This part feeds a pulse-jet fogger's engine from two carburettors and holds its ignition. Axes: the engine's axis, and forward from the part's rear face.

- Engine, at the front face, 58 mm forward: a 60 mm flange with a 22 mm throat and four M5 threads on a 48 mm circle, at 45° to the upright. The screws come from behind.
- Carburettors: on top, 26 mm above the axis, 58 mm to each side, 26 mm forward. Each has a 12 mm outlet, a base 48 mm long and 44 mm wide, and two M5 screws on a diagonal: one 9 mm rearward and 15 mm to the right of the outlet, the other opposite.
- Spark plug: M14 × 1.25, reach 19 mm, firing into the throat.
- A pressure switch, M18 × 1.5, must feel the pulses.
- A cover at the rear on two M4 screws, 52 mm each side, 12 mm up.
- About 40 W of heat arrives through the flange.

All the passages can be straight drillings, so the part is one milled block of 6061, 164 × 58 × 58 mm, with its lower corners cut away. Aluminium spreads the 40 W to its outer faces. At 100 a year a casting would need a pattern and most of the same machining.

A 16.5 mm bore crosses the block from side to side. A 14 mm riser drops into it under each carburettor, and the 22 mm throat meets it from the front, 40 mm deep. The throat has 380 mm², of which the spark plug's end takes about 50. The 330 mm² left is more than both risers' 308 mm², so it doesn't choke them.

The cross bore is also the core size for M18 × 1.5. Its ends are threaded: the pressure switch goes in one, and a plug closes the other.

The spark plug enters from above, 44 mm forward, between the flange screws' 5.8 mm holes, and its tip stands in the throat. The block is anodised blue, but the plug's thread and seat and the flange screws' seats at the rear are masked: the spark's current returns through them, and the film insulates.

The model, in CadQuery:

```python
"""Manifold. x runs forward, y to the left and z up from the engine's axis; the rear face lies at x = -300."""

import cadquery as cq

NECK_SCREW_R = 24
MANIFOLD_X, MANIFOLD_Y, MANIFOLD_Z, RISER_X, RISER_Y, PLUG_X = (-300, -242), 82, (-32, 26), -274, 58, -256
PITCH = {3: 0.5, 4: 0.7, 5: 0.8, 6: 1, 8: 1.25, 10: 1.5}  # A blind thread has three pitches of core hole under it.

THROAT_R = 11
CARB_SCREWS, INTAKE_COVER_SCREWS = [(s * 9, s * 15) for s in (-1, 1)], [(-52, 12), (52, 12)]
MANIFOLD_L = MANIFOLD_X[1] - MANIFOLD_X[0]
LONG_HOLE = 5.8
MANIFOLD_OUTLINE = [(-MANIFOLD_Y, MANIFOLD_Z[1]), (-MANIFOLD_Y, -15), (-45, MANIFOLD_Z[0]), (45, MANIFOLD_Z[0]), (MANIFOLD_Y, -15), (MANIFOLD_Y, MANIFOLD_Z[1])]

rear = cq.Workplane("YZ", origin=(MANIFOLD_X[0], 0, 0))
front = cq.Workplane("YZ", origin=(MANIFOLD_X[1], 0, 0))
top = cq.Workplane("XY", origin=(0, 0, MANIFOLD_Z[1]))
left = cq.Workplane("XZ", origin=(RISER_X, MANIFOLD_Y, 0))
right = cq.Workplane("XZ", origin=(RISER_X, -MANIFOLD_Y, 0))

manifold = rear.polyline(MANIFOLD_OUTLINE).close().extrude(MANIFOLD_L).edges("|X").fillet(4)

# throat and neck screws
manifold = (
    manifold.copyWorkplane(front).circle(THROAT_R).cutBlind(-40)
    .copyWorkplane(front).polarArray(NECK_SCREW_R, 45, 360, 4).circle(LONG_HOLE / 2).cutBlind(-MANIFOLD_L)
)

# intake cover screws, M4
manifold = (
    manifold.copyWorkplane(rear).pushPoints(INTAKE_COVER_SCREWS).circle(4 / 2).cutBlind(11)
    .copyWorkplane(rear).pushPoints(INTAKE_COVER_SCREWS).circle((4 - PITCH[4]) / 2).cutBlind(11 + 3 * PITCH[4])
)

# cross bore, threaded M18 x 1.5 at both ends
manifold = (
    manifold.copyWorkplane(left).circle(16.5 / 2).cutBlind(2 * MANIFOLD_Y)
    .copyWorkplane(left).circle(18 / 2).cutBlind(14)
    .copyWorkplane(right).circle(18 / 2).cutBlind(-14)
)

# risers and carburettor screws, M5
risers = [(RISER_X, s * RISER_Y) for s in (-1, 1)]
carb_screws = [(rx + x, ry + y) for rx, ry in risers for x, y in CARB_SCREWS]
manifold = (
    manifold.copyWorkplane(top).pushPoints(risers).circle(14 / 2).cutBlind(-MANIFOLD_Z[1])
    .copyWorkplane(top).pushPoints(carb_screws).circle(5 / 2).cutBlind(-16)
    .copyWorkplane(top).pushPoints(carb_screws).circle((5 - PITCH[5]) / 2).cutBlind(-(16 + 3 * PITCH[5]))
)

# spark plug M14 x 1.25
manifold = manifold.copyWorkplane(top).moveTo(PLUG_X, 0).circle(14 / 2).cutBlind(-18)

result = manifold
```
